- Covers the axle nut in the hub of a mower's drive wheel and keeps grass out of the well.
- All depths are from the annular seat in the hub's outer face.
- The seat lies in a round recess of 22.8 mm radius and 2.8 mm depth.
- The well inside it has a radius of 20.1 mm at the mouth and 20.0 at 3.5 deep. A groove of 20.4 mm radius runs from 4.3 to 5.5 deep; below it the radius is 19.9.
- The axle's end stands 0.9 mm below the seat.
- A notch 6 mm wide and 1.5 deep under the seat admits a screwdriver.
- It must stay on over bumps and under a hose, and survive removal at each wheel change.
- Needed: 20,000 a year.

A cap that is prised off again and again needs a tough, springy plastic, so this one is moulded in polypropylene.

Its rim, 44 mm across, rests on the seat and overhangs the skirt by 2 mm, which gives the screwdriver an edge to lift. The top is a low dome about 2 mm thick and clears the axle's end.

A full skirt would be too stiff to snap in. Only four short fingers are left of it, each with a bead of 20.35 mm radius that lies in the groove. Going in, a finger bends by 0.35 mm. At 1.5 mm thick and about 4.7 long, that strains it by 1.5 x 1.5 x 0.35 / 4.7² = 3.6%, which polypropylene takes. The bead slopes on both sides, so it also lets go when prised. Two slides in the mould release the beads.

The part in build123d (millimetres):

```python
"""Wheel cap."""

import math
from build123d import *

CAP_R = 22
CUT = Mode.SUBTRACT


def incline(z, slope):
    """The plane at height z over the origin that rises toward +Y by slope."""
    return Plane((0, 0, z), x_dir=(1, 0, 0), z_dir=(0, -slope, 1))


def plan(corners, z=0, inset=0, slope=0, half=True, least=0.5):
    """The face inside a plan's rounded corners, set in by inset, at height z; no corner's radius falls under least."""
    if half:
        corners = [*corners, *((-x, y, r) for x, y, r in corners[::-1] if x)]
    points = [Vector(x, y * math.hypot(1, slope)) for x, y, _ in corners]
    ways = [(b - a).normalized() for a, b in zip(points, points[1:] + points[:1])]
    points = [p + Vector(-u.Y - v.Y, u.X + v.X) * (inset / (1 + u.dot(v))) for p, u, v in zip(points, ways[-1:] + ways, ways)]
    arcs = []
    for k, p in enumerate(points):
        u, v = ways[k - 1], ways[k]
        turn = math.atan2(u.cross(v).Z, u.dot(v))
        room = 0.48 * min((p - points[k - 1]).length, (p - points[(k + 1) % len(points)]).length)
        reach = min(max(corners[k][2] - math.copysign(1, turn) * inset, least) * math.tan(abs(turn) / 2), room)
        arcs.append((p - u * reach, p + (v - u).normalized() * reach * math.tan(abs(turn) / 4), p + v * reach))
    edges = [edge for a, b in zip(arcs, arcs[1:] + arcs[:1]) for edge in (Edge.make_three_point_arc(*a), Edge.make_line(a[2], b[0]))]
    return incline(z, slope) * Face(Wire(edges))


def walls(corners, *levels, slope=0, half=True, least=0.5):
    """The solid that rises through a plan at levels (z, inset)."""
    return Solid.make_loft([plan(corners, z, inset, slope, half, least).outer_wire() for z, inset in levels], ruled=True)


def rib(x, y, *levels):
    """The solid that rises through levels over the oblong between two x and two y."""
    return walls([(x[0], y[0], 0), (x[1], y[0], 0), (x[1], y[1], 0), (x[0], y[1], 0)], *levels, half=False)


def profile(*points):
    """A section (radius, z) to revolve about Z; a third number rounds that corner."""
    face = Face(Wire.make_polygon([(p[0], 0, p[1]) for p in points]))
    for r, z, radius in (p for p in points if len(p) == 3):
        face = face.fillet_2d(radius, [face.vertices().sort_by_distance((r, 0, z))[0]])
    return face


r = CAP_R
skirt_r = CAP_R - 2
hole = 0

middle = [(hole, 1.2), (hole, 3)] if hole else [(0, 1.6), (0, 3.4)]
with BuildPart() as cap:
    revolve(profile(*middle, (r - 6, 3.1), (r - 0.1, 2.6, 1), (r, 0), (skirt_r, 0), (skirt_r - 0.1, -3.6), (skirt_r + 0.35, -4.4), (skirt_r + 0.35, -5.1), (skirt_r - 0.4, -6.2), (skirt_r - 1.4, -6.2), (skirt_r - 1.6, 1)), Axis.Z)
    near, far = skirt_r / 2 - 3, skirt_r / 2 + 2
    add([rib((-2 * r, 2 * r), y, (-7, -0.1), (0, 0)) for y in ((-2 * r, -far), (-near, near), (far, 2 * r))], mode=CUT)

result = cap.part
```
